A hand-held controller of about half a kilogram needs its two ends protected against knocks and scratches on tables. Make one part for both ends, 2,000 a year.

The housing's end is 118 x 41 mm with 15 mm corners, closed by a 2 mm plate of the same outline. Datum is the plate's outer face, at its centre. Four screw heads, 5.5 mm wide and 2.4 mm high, stand at ±42 and ±16 mm. A central threaded insert, 9.1 mm across, rises 4 mm and takes a tripod, which needs a firm seat round it.

A label film on the front starts 5 mm below the datum, and its end should be covered. The display's opening starts 11 mm below.

At the lower end, two stick-on feet, 10 mm across, need flat places 2 mm above the datum, 44 mm either side and 6 mm forward. Two more stick to its back, 37 mm either side and 2 mm below the datum. Outdoor use, -10 to 45 °C. It must come off for repair.

It should grip without glue and come off again, so I make it a rubber cup, moulded in EPDM, which stands weather and cold. The cavity is 0.7 mm smaller than the housing all round. Stretched on, its inner edge grows by about 1.5%, enough to hold it.

The skirt is 9 mm deep: it covers the label's end by 4 mm and stops short of the display. Walls are moulded 3.2 mm thick, and 2.7 mm along most of the front.

A rim 4 mm high takes the knocks. Inside it the floor is 2 mm thick, where the feet lie flat; how well they stick to EPDM is to be tested. Four 6.2 mm holes clear the screw heads. Round the insert, a 24 mm pad keeps the full 4 mm, level with the insert's end, as a seat for a tripod. Its 8.8 mm hole grips the insert.

Scallops round the outside run out at the rim, so the mould parts at the skirt's edge without undercuts. The rim is open for 62 mm at the back, except where an 18 mm web runs out from the pad.

The model, in FreeCAD:

```python
"""Bumper. A rubber cup that is stretched over the shell's end, drawn as moulded; z = 0 lies on the end plate."""

import FreeCAD as App
import Part
from FreeCAD import Vector
from math import cos, radians, sin

SIDES = (-1, 1)
SHELL_W = 118
SHELL_D = 41
SHELL_R = 15
PORTS = [(i * 42, j * 16) for i in SIDES for j in SIDES]
INSERT_D = 9
BUMPER_WALL, BUMPER_SKIRT, BUMPER_FLOOR, BUMPER_RIM, BUMPER_RIM_W, BUMPER_EDGE, BUMPER_STRETCH = 2.5, 9, 2, 4, 4.5, 1, 0.7
BUMPER_GAP, BUMPER_PAD_D, BUMPER_HOLE_D = 62, 24, 6.2
BUMPER_WAIST, BUMPER_RECESS = (88, 0.5), ((14, 37), (8, 13), 0.8)  # the front lies back between the corners: width, depth; recess in the floor: x, y, depth
SCALLOP, SCALLOP_STEP, SCALLOP_DEPTH = (13, 9, 3), 17.5, 0.7  # width, height, corner

Z = Vector(0, 0, 1)


def polar(r, angle):
    return r * cos(radians(angle)), r * sin(radians(angle))


def slab(xs, ys, r, z, height):
    """A block between two x and two y, with round corners, standing on z."""
    box = Part.makeBox(xs[1] - xs[0], ys[1] - ys[0], height, Vector(xs[0], ys[0], z))
    upright = [e for e in box.Edges if abs(e.CenterOfMass.z - z - height / 2) < 0.01]
    return box.makeFillet(r, upright)


def shell_block(grow, z, height):
    return slab((-SHELL_W / 2 - grow, SHELL_W / 2 + grow), (-SHELL_D / 2 - grow, SHELL_D / 2 + grow), SHELL_R + grow, z, height)


def place(x, y, angle):
    return App.Placement(Vector(x, y, 0), App.Rotation(Z, angle))


def round_the_ends(r, angles, sides):
    """Places on the shell's two ends, facing outward: on each corner at these angles, and on the flats between."""
    cx, cy = SHELL_W / 2 - SHELL_R, SHELL_D / 2 - SHELL_R
    half = [place(cx + polar(r, a)[0], j * (cy + polar(r, a)[1]), j * a) for j in SIDES for a in angles] + [place(cx + r, y, 0) for y in sides]
    return half + [place(0, 0, 180) * spot for spot in half]


(wide, tall, corner), (waist_w, waist), (recess_x, recess_y, recess) = SCALLOP, BUMPER_WAIST, BUMPER_RECESS

bumper = shell_block(BUMPER_WALL, -BUMPER_SKIRT, BUMPER_SKIRT + BUMPER_RIM)
bumper = bumper.makeFillet(BUMPER_EDGE, [e for e in bumper.Edges if e.CenterOfMass.z > BUMPER_RIM - 0.01])
bumper = bumper.cut(shell_block(-BUMPER_STRETCH, -BUMPER_SKIRT, BUMPER_SKIRT))

pocket = shell_block(BUMPER_WALL - BUMPER_RIM_W, BUMPER_FLOOR, BUMPER_RIM)
pocket = pocket.fuse(Part.makeBox(BUMPER_GAP, SHELL_D / 2, BUMPER_RIM, Vector(-BUMPER_GAP / 2, SHELL_D / 4, BUMPER_FLOOR))).removeSplitter()
pocket = pocket.cut(Part.makeCylinder(BUMPER_PAD_D / 2, BUMPER_RIM, Vector(0, 0, BUMPER_FLOOR)))
pocket = pocket.cut(Part.makeBox(BUMPER_PAD_D - 6, SHELL_D, BUMPER_RIM, Vector(-(BUMPER_PAD_D - 6) / 2, 0, BUMPER_FLOOR)))
bumper = bumper.cut(pocket)

bumper = bumper.cut(slab((-recess_x[1], -recess_x[0]), recess_y, 2, BUMPER_FLOOR - recess, recess))
bumper = bumper.cut(Part.makeBox(waist_w, 2 * waist, 3 * BUMPER_SKIRT, Vector(-waist_w / 2, -SHELL_D / 2 - BUMPER_WALL - waist, -1.5 * BUMPER_SKIRT)))

flats = [place(k * SCALLOP_STEP, side * (SHELL_D / 2 + BUMPER_WALL) + waist * (side < 0), side * 90) for k in range(-2, 3) for side in SIDES if side < 0 or abs(k) < 2]
ends = round_the_ends(SHELL_R + BUMPER_WALL, (48,), (0,))
upend = App.Placement(Vector(0, 0, 0), App.Rotation(Vector(1, 1, 1), 120))  # x to y, y to z, z to x
for spots, depth in ((flats, SCALLOP_DEPTH), (ends, 2 * SCALLOP_DEPTH)):
    scallop = slab((-wide / 2, wide / 2), (BUMPER_RIM - tall, BUMPER_RIM + tall), corner, -depth, 2 * depth)
    for spot in spots:
        bumper = bumper.cut(scallop.transformed((spot * upend).toMatrix()))

bumper = bumper.cut(Part.makeCylinder(INSERT_D / 2 - 0.1, 4 * BUMPER_SKIRT, Vector(0, 0, -2 * BUMPER_SKIRT)))
for x, y in PORTS:
    bumper = bumper.cut(Part.makeCylinder(BUMPER_HOLE_D / 2, 4 * BUMPER_SKIRT, Vector(x, y, -2 * BUMPER_SKIRT)))

result = bumper.removeSplitter()
Part.show(result)
```
